Water stands behind a vibrating mesh disc and must not creep round its edge. The disc is 16 mm across and 0.6 thick, and works at 110 kHz, so nothing hard may touch it. Only its outer ring may be held; the middle 8 mm is mesh, and a wet wick 5 mm thick presses there.

Behind the disc is a flat plastic seat, 1.3 mm from the disc's back, inside a ring of 19.1 mm bore. From the front a soft ring presses on the disc and on whatever lies round it, level with the disc's front face. The head of water is under 35 mm. Design the seal between disc and seat, which should also centre the disc. 100,000 a year.

Sealing such a low head needs little pressure, but the disc must stay free to vibrate. Silicone is soft, keeps its spring and is not harmed by standing water. The ring is pressed in a simple mould.

The sealing bead runs from 11 to 15.2 mm across, clear of both mesh and wick. It is 1.5 mm high when free, and the 1.3 mm gap squeezes it by 13%, enough to seal without clamping the disc hard.

A collar, 16 mm inside and 19 outside, surrounds the disc's rim and centres it in the 19.1 mm ring. It ends level with the disc's front, so the front ring bears on both. Its back stays 0.05 mm off the seat, so the pressure falls on the bead. The mould parts at this shoulder, which keeps flash off the sealing faces.

CAD program (FreeCAD, mm):

```python
"""Disc seal. It lies behind the disc and round its rim. Its bead is drawn free, and is squeezed by an eighth."""

import FreeCAD as App
import Part
from FreeCAD import Vector

DISC = 16
DISC_THICK = 0.6
SEAL = 19
SEAL_SEAT = -1.6
SEAL_BEAD = (5.5, 7.6)
SQUEEZE = 0.2


def spun(profile, at=(0, 0)):
    """A solid of revolution about the upright through at, from (radius, z) points."""
    points = [Vector(at[0] + r, at[1], z) for r, z in profile]
    face = Part.Face(Part.makePolygon(points + points[:1]))
    return face.revolve(Vector(at[0], at[1], 0), Vector(0, 0, 1), 360)


(inner, outer), half = SEAL_BEAD, DISC_THICK / 2
result = spun([
    (inner, SEAL_SEAT - SQUEEZE),
    (outer, SEAL_SEAT - SQUEEZE),
    (outer + 0.6, SEAL_SEAT + 0.05),
    (SEAL / 2, SEAL_SEAT + 0.05),
    (SEAL / 2, half),
    (DISC / 2, half),
    (DISC / 2, -half),
    (inner, -half),
])
Part.show(result)
```
